Two of these, one above and one below a servo, carry it on a toy robot's shoulder. Datum: x forward from the lift axis, u outward from the body wall.

- Cheeks: 3 mm plates at x ±11.5. Their slots are open outward and end at u 24.
- Servo plate: 3 mm, x 30.5–33.5, pushed on from outside. Its slot runs from its inner edge, u 18, to u 24.
- An M2 servo screw at u 35 runs in this part's own plane, 2.5 mm past the plate's rear. Its nut, 4 mm across flats and 1.6 mm thick, must not turn.
- The servo's stiff lead root, at x 19.4–20.8 and u 33.2–36.8, crosses this plane and comes in from outside with the plate.
- The forearm turns beyond x 42.
- Load: 5 N along x at u 120, shared by the pair.
- No glue. 6,000 a year.

The load bends the rib in its own plane, where a flat plate is stiff, so it is cut by laser from 3 mm plywood.

Two slots from the inner edge cross the cheeks, and one from the outside takes the servo plate. All end at u 24 and are 2.9 mm wide to grip. A nose 6 mm long in front of the servo plate stops it from being pulled forward.

A pocket 4.2 mm wide and 3.2 mm deep behind the plate holds the nut against turning. The lead root slides down a 5 mm notch, open to the outside and ending at u 31.5 with rounded corners. That leaves 9.3 mm to the cheek slot. The weak section is the 6 mm under the plate's slot: a forward push loads the noses with 5 × 96 / 3.5 = 137 N and bends them at 137 × 6.5 / (2 × 3 × 6² / 6) = 25 MPa. Direct pull adds 4 MPa; this has to be tested.

CAD program (FreeCAD, mm):

```python
"""Shoulder rib."""

import FreeCAD as App
import Part
from FreeCAD import Vector

SHEET = 3  # basswood plywood as its batch measures, 2.7 to 3.2; slot widths and tab heights follow it, lengths and holes stay
GRIP = 0.1  # every slot is this much tighter than what it takes; the kit has no glue
SLOT = SHEET - GRIP
LEAD_IN = 0.5  # chamfer on tabs and slot mouths
CORNER = 2
CHEEK_GAP = 20
RIB_IN = 18
RIB_LAP = 24
RIB_TAIL, RIB_WAIST, RIB_OUT, RIB_NOSE = (-21, 36.5), 39, 43.5, (39.5, 28)
RIB_NOTCH = (17, 22, 31.5)  # the servo's lead slides down it as the servo plate is halved on
NUT_ROOM = (3.2, 4.2)  # a trap for the M2 nut behind each ear
WAVE_FORWARD, WAVE_OUT = 33.5, 35


def outline(*corners):
    points = [Vector(x, y, 0) for x, y in corners]
    return Part.Face(Part.makePolygon(points + points[:1])).extrude(Vector(0, 0, SHEET))


def mirrored(half):
    return [*half, *[(-x, y) for x, y in reversed(half)]]


def halving(mouth, depth, angle):
    """An open slot for a crossing plate, from 'mouth' on the edge toward 'angle'."""
    half = SLOT / 2
    slot = outline(*mirrored([(half + LEAD_IN, -1), (half + LEAD_IN, 0), (half, LEAD_IN), (half, depth)]))
    slot.Placement = App.Placement(Vector(*mouth, 0), App.Rotation(Vector(0, 0, 1), angle - 90))
    return slot


CHEEK_X = (CHEEK_GAP + SHEET) / 2

plate_back = WAVE_FORWARD - SHEET
(tail, tail_out), (nose, nose_out), (notch_back, notch_front, notch_in) = RIB_TAIL, RIB_NOSE, RIB_NOTCH
nut_in, nut_out, nut_back = WAVE_OUT - NUT_ROOM[1] / 2, WAVE_OUT + NUT_ROOM[1] / 2, plate_back - NUT_ROOM[0]

rib = outline((tail, RIB_IN), (nose, RIB_IN), (nose, nose_out), (plate_back, nose_out), (plate_back, nut_in), (nut_back, nut_in),
              (nut_back, nut_out), (plate_back, nut_out), (plate_back, RIB_OUT), (notch_front, RIB_OUT), (notch_front, notch_in),
              (notch_back, notch_in), (notch_back, RIB_WAIST), (tail, tail_out))
notch_corners = [e for e in rib.Edges if e.BoundBox.ZLength > SHEET / 2 and abs(e.CenterOfMass.y - notch_in) < 0.1]
rib = rib.makeFillet(CORNER, notch_corners)
for x in (-CHEEK_X, CHEEK_X):
    rib = rib.cut(halving((x, RIB_IN), RIB_LAP - RIB_IN, 90))
rib = rib.cut(halving((plate_back + SHEET / 2, nose_out), nose_out - RIB_LAP, -90))

result = rib
Part.show(result)
```
